Design the tail half of a through rod for an air cylinder; 3,000 are made a year. Zero is the shoulder behind the piston stack; plus is rearward.

- Stack: 12.1 mm long with a 9 mm bore, to be centred and clamped.
- Front rod beyond it: 9 mm seat, 3 mm deep, then M8 × 1 thread to 16.5 mm from its end. Tightened to 12 N m, with this rod held by its rear end.
- Rear cover: 12 F8 guide and lip seal, which slide on over the tail. Its outer face is at 14.2 mm at home and 44.2 mm at full stroke.
- Stop sleeve: 37 mm long, bored 13 mm for its first 22 mm and M10 × 1.25 behind, with a 5 mm bumper in front. The bumper's face is set anywhere from 19.2 to 44.2 mm. A 6 mm lock nut follows.
- Stop blows: 2.3 kN.
- The tail must end within 100 mm.

The seal sets the smooth length: 44.2 mm at full stroke plus 2 mm, so 46.2 mm of chromed 12 f7 bar in C45. The last 1.1 mm is a cone that eases the seal on. The M10 × 1.25 thread behind it is smaller than the chrome, so the cover slides over it. It ends at 92.2 mm, flush with the lock nut at full stroke.

In front, an 8.97 mm pilot, 14.6 mm long, passes through the stack and 2.5 mm into the front rod. The M8 × 1 stud has a 6.7 mm relief with rounded corners. At 12 N m it carries about 7.5 kN, or 213 MPa there, and the joint stays closed under 2.3 kN blows.

A broached 5 mm hexagon socket in the tail holds the rod for tightening without marking chrome or thread. Its coned mouth also serves as the turning centre.

CAD program (OpenSCAD, mm):

```openscad
// Rear rod. z = 0 is the shoulder that bears on the magnet holder.

$fn = 96;
eps = 0.01;

STROKE = 30;
EDGE = 0.3;  // broken edges and small lead-ins
FINE_EDGE = 0.2;  // beside narrow shoulders
ROOT_R = 0.5;  // in the corners of loaded grooves
DRILL_POINT = 140;
BODY_L = 34.5 + STROKE;
LEAD_IN_L = 1.1;  // 20 degree cone at the end of the chrome that eases the rear cover's seal on
LEAD_IN = 0.4;
CLIP_GROOVE_W = 1.7;
CLIP_LAND = 2.6;
ROD_D = 12;
ROD_BAR_D = ROD_D - 0.03;  // piston-rod bar 12 f7, sold ground, hard chromed 20 um and polished
PILOT_D = 9;
PILOT_PLAY = 0.03;
PILOT_ENTRY = 2.5;
STUD_THREAD = 8;
STUD_L = 12;
STUD_RELIEF_D = 6.7;
STUD_RELIEF_W = 2.5;
ADJUST_THREAD = 10;
ADJUST_RELIEF_D = 8.2;
ADJUST_RELIEF_W = 2.5;
CHROME_OVERRUN = 2;  // keeps the rear wiper on the chrome at full stroke
THREAD_CHAMFER = 0.8;
SOCKET_AF = 5;  // an ISO 2936 5 mm key holds the rear rod by its end
SOCKET_DEPTH = 6;
SOCKET_DRILL_D = 5.1;  // the broach's pilot and chip room
SOCKET_DRILL_DEPTH = 8;
CENTRE_D = 6.2;  // the socket's mouth, which is also the centre for turning
CENTRE_ANGLE = 60;
BOSS_H = 3;
FLANGE_T = 3.9;
CUSHION_T = 3;
PISTON_L = 6;
STOP_T = 5;
SLEEVE_L = 37;
NUT_T = 6;
CLIP_DEPTH = CLIP_LAND + CLIP_GROOVE_W;
SEAT_DEPTH = CLIP_DEPTH + FLANGE_T;
HOLDER_L = BODY_L - STROKE - 2 * (SEAT_DEPTH + CUSHION_T) - PISTON_L;
PILOT_L = HOLDER_L + PISTON_L + PILOT_ENTRY;
ADJUST_L = STOP_T + SLEEVE_L + NUT_T - CHROME_OVERRUN;
SHOULDER_X = BODY_L - SEAT_DEPTH - CUSHION_T;
REAR_CHROME_L = BODY_L + BOSS_H + STROKE + CHROME_OVERRUN - SHOULDER_X;
REAR_ROD_END = REAR_CHROME_L + ADJUST_L;
STUD_END = -PILOT_L - STUD_L;

// Points of an arc, from angle a to angle b.
function arc(x, z, r, a, b, n = 24) =
    [for (i = [0:n]) let (t = a + (b - a) * i / n) [x + r * cos(t), z + r * sin(t)]];

// The root of a groove round the outside, from z upward.
function groove(root_d, z, width, root_r) = concat(
    arc(root_d / 2 + root_r, z + root_r, root_r, 270, 180),
    arc(root_d / 2 + root_r, z + width - root_r, root_r, 180, 90)
);

function point_length(d, angle = DRILL_POINT) = d / 2 / tan(angle / 2);

// A blind hole from z = 0 upward that ends in the drill's point.
module drilled(d, depth) {
    rotate_extrude()
        polygon([
            [0, -eps],
            [d / 2, -eps],
            [d / 2, depth],
            [0, depth + point_length(d)]
        ]);
}

module turned_rod() {
    stud_r = STUD_THREAD / 2;
    pilot_r = (PILOT_D - PILOT_PLAY) / 2;
    bar_r = ROD_BAR_D / 2;
    adjust_r = ADJUST_THREAD / 2;

    rotate_extrude()
        polygon(concat(
            [
                [0, STUD_END],
                [stud_r - THREAD_CHAMFER, STUD_END],
                [stud_r, STUD_END + THREAD_CHAMFER],
                [stud_r, -PILOT_L - STUD_RELIEF_W]
            ],
            groove(STUD_RELIEF_D, -PILOT_L - STUD_RELIEF_W, STUD_RELIEF_W, ROOT_R),
            [
                [pilot_r - EDGE, -PILOT_L],
                [pilot_r, -PILOT_L + EDGE],
                [pilot_r, 0],
                [bar_r - FINE_EDGE, 0],
                [bar_r, FINE_EDGE],
                [bar_r, REAR_CHROME_L - LEAD_IN_L],
                [bar_r - LEAD_IN, REAR_CHROME_L]
            ],
            groove(ADJUST_RELIEF_D, REAR_CHROME_L, ADJUST_RELIEF_W, ROOT_R),
            [
                [adjust_r, REAR_CHROME_L + ADJUST_RELIEF_W],
                [adjust_r, REAR_ROD_END - THREAD_CHAMFER],
                [adjust_r - THREAD_CHAMFER, REAR_ROD_END],
                [0, REAR_ROD_END]
            ]
        ));
}

// The key socket, from its mouth at z = 0 upward.
module socket() {
    drilled(SOCKET_DRILL_D, SOCKET_DRILL_DEPTH);
    translate([0, 0, -eps]) {
        cylinder(
            h = point_length(CENTRE_D, CENTRE_ANGLE) + eps,
            r1 = CENTRE_D / 2 + eps * tan(CENTRE_ANGLE / 2),
            r2 = 0
        );
        cylinder(h = SOCKET_DEPTH + eps, r = SOCKET_AF / 2 / cos(30), $fn = 6);
    }
}

difference() {
    turned_rod();
    translate([0, 0, REAR_ROD_END])
        mirror([0, 0, 1])
            socket();
}
```
